Two plates run down a robot's forearm to the wrist, and between them, just below the wrist's drive, a brace has to make a frame of them; two a robot come to 200 a year. Measured from the elbow axis (z up), the plates are 13 mm wide here, their faces stand at x = 16 and x = -28.4, and both have holes for M4 screws at y = 0, z = -167 and -177; the drive ends at z = -159, the swinging wrist needs all below z = -190, and a cable passes behind y = 12. The hand can be loaded with 193 N sideways at z = -311; the wrist hangs on a pin in each plate at z = -226, and leans sideways on one plate alone. At the brace the outer plate's centre line steps 12 mm outward, to stand 61 mm from the inner one.

I start with what the step does. The side load makes 193 × 0.085 = 16.4 N m at the wrist's pins, which the plates carry as a push and a pull of 16.4 / 0.061 = 270 N. Where the outer plate steps by 12 mm, that force makes 3.2 N m. The 193 N also lean on the end of one plate, 54 mm below the brace's middle, which makes another 10.4 N m. At worst the brace must take both, 13.6 N m, or the plate bends.

A solid block does this best. It is 44.4 mm long, 13 mm wide like the plates, and 22 mm high, with 2 mm of air to the drive and 7 mm to the wrist. The two screws at each end are 10 mm apart, so each sees at most about 1,400 N, a third of the 4 kN to which an M4 screw of class 8.8 is tightened.

Sawn from 7075-T6 bar and milled to size on all sides, it needs only four threaded holes besides. The threads are about 10 mm deep, so the screws hold in aluminium without inserts.

The model, in build123d:

```python
"""Forearm bridge."""

import math
from collections import namedtuple
from build123d import *

X = Vector(1, 0, 0)
Y = Vector(0, 1, 0)
Z = Vector(0, 0, 1)
HERE = Location()
UP = (Align.CENTER, Align.CENTER, Align.MIN)
CUT = Mode.SUBTRACT
Thread = namedtuple("Thread", "pitch head key clear sink")
THREADS = {1.6: Thread(0.35, 3, 1.5, 1.8, 3.5), 2: Thread(0.4, 3.8, 1.5, 2.4, 4.5), 2.5: Thread(0.45, 4.5, 2, 2.9, 5), 3: Thread(0.5, 5.5, 2.5, 3.4, 6), 4: Thread(0.7, 7, 3, 4.5, 7.5),
           5: Thread(0.8, 8.5, 4, 5.5, 9), 6: Thread(1, 10, 5, 6.6, 10.5), 2.9: Thread(1.1, 5.5, 2, 3.4, 6.5)}  # the last is the ST2.9 screw for plastics
Bolts = namedtuple("Bolts", "d length grip places")


def facing(origin, out):
    """A place whose z points along out, and whose y points up (or back, if out is upright)."""
    out = Vector(out)
    return Plane(origin, (Y if abs(out.Z) > 0.9 else Z).cross(out), out).location


def polar(radius, angle):
    return radius * math.cos(math.radians(angle)), radius * math.sin(math.radians(angle))


def bolts(d, length, grip, out, points):
    return Bolts(d, length, grip, [facing(point, out) for point in points])


def outline(corners):
    """The face inside a belt round circles (u, v, radius), taken counter-clockwise; a negative radius rounds an inside corner."""
    spans = []
    for (u0, v0, r0), (u1, v1, r1) in zip(corners, corners[1:] + corners[:1]):
        normal = math.degrees(math.atan2(v1 - v0, u1 - u0) - math.acos((r0 - r1) / math.hypot(u1 - u0, v1 - v0)))
        spans.append((Vector(u0, v0) + polar(r0, normal), Vector(u1, v1) + polar(r1, normal), normal))
    edges = []
    for (u, v, r), (_, arrive, before), (leave, end, after) in zip(corners, spans[-1:] + spans[:-1], spans):
        sweep = (after - before) % 360 if r > 0 else -((before - after) % 360)
        if (leave - arrive).length > 1e-4:
            edges.append(Edge.make_three_point_arc(arrive, Vector(u, v) + polar(r, before + sweep / 2), leave))
        edges.append(Edge.make_line(leave, end))
    return Face(Wire(edges))


def oblong(u0, u1, v0, v1, r=0):
    return [(u0 + r, v0 + r, r), (u1 - r, v0 + r, r), (u1 - r, v1 - r, r), (u0 + r, v1 - r, r)]


def prism(axis, start, end, corners, place=HERE):
    """The outline drawn across an axis (in y, z across x; x, z across y; x, y across z), from start to end along it."""
    plane = {"x": Plane.YZ.offset(min(start, end)), "y": Plane.XZ.offset(-max(start, end)), "z": Plane.XY.offset(min(start, end))}[axis]
    face = outline(corners) if len(corners) > 1 else Face(Wire.make_circle(corners[0][2])).moved(Pos(*corners[0][:2]))
    return Solid.extrude(plane * face, plane.z_dir * abs(end - start)).moved(place)


def slab(axis, start, end, corners, mode=Mode.ADD, place=HERE):
    add(prism(axis, start, end, corners, place), mode=mode)


def rounds(places, d, start, end, mode=CUT):
    """Holes, or bosses, along the z of each place."""
    with Locations(*[p * Pos(0, 0, min(start, end)) for p in places]):
        Cylinder(d / 2, abs(end - start), align=UP, mode=mode)


def tapped(screws, depth=None):
    rounds(screws.places, screws.d, 0, -(depth or screws.length - screws.grip + 3.5 * THREADS[screws.d].pitch))


WRIST_DRIVE_X = 16
TINE_IN, TINE_OUT = 28.4, 32.4
BRIDGE_TOP, BRIDGE_LOW, BRIDGE_HALF = -161, -183, 6.5
BRIDGE_BOLTS = {1: bolts(4, 20, 12, X, [(WRIST_DRIVE_X, 0, z) for z in (BRIDGE_TOP - 6, BRIDGE_LOW + 6)]), -1: bolts(4, 12, TINE_OUT - TINE_IN, -X, [(-TINE_IN, 0, z) for z in (BRIDGE_TOP - 6, BRIDGE_LOW + 6)])}

with BuildPart() as bridge:
    slab("y", -BRIDGE_HALF, BRIDGE_HALF, oblong(-TINE_IN, WRIST_DRIVE_X, BRIDGE_LOW, BRIDGE_TOP, 1))
    for screws in BRIDGE_BOLTS.values():
        tapped(screws)

result = bridge.part
```
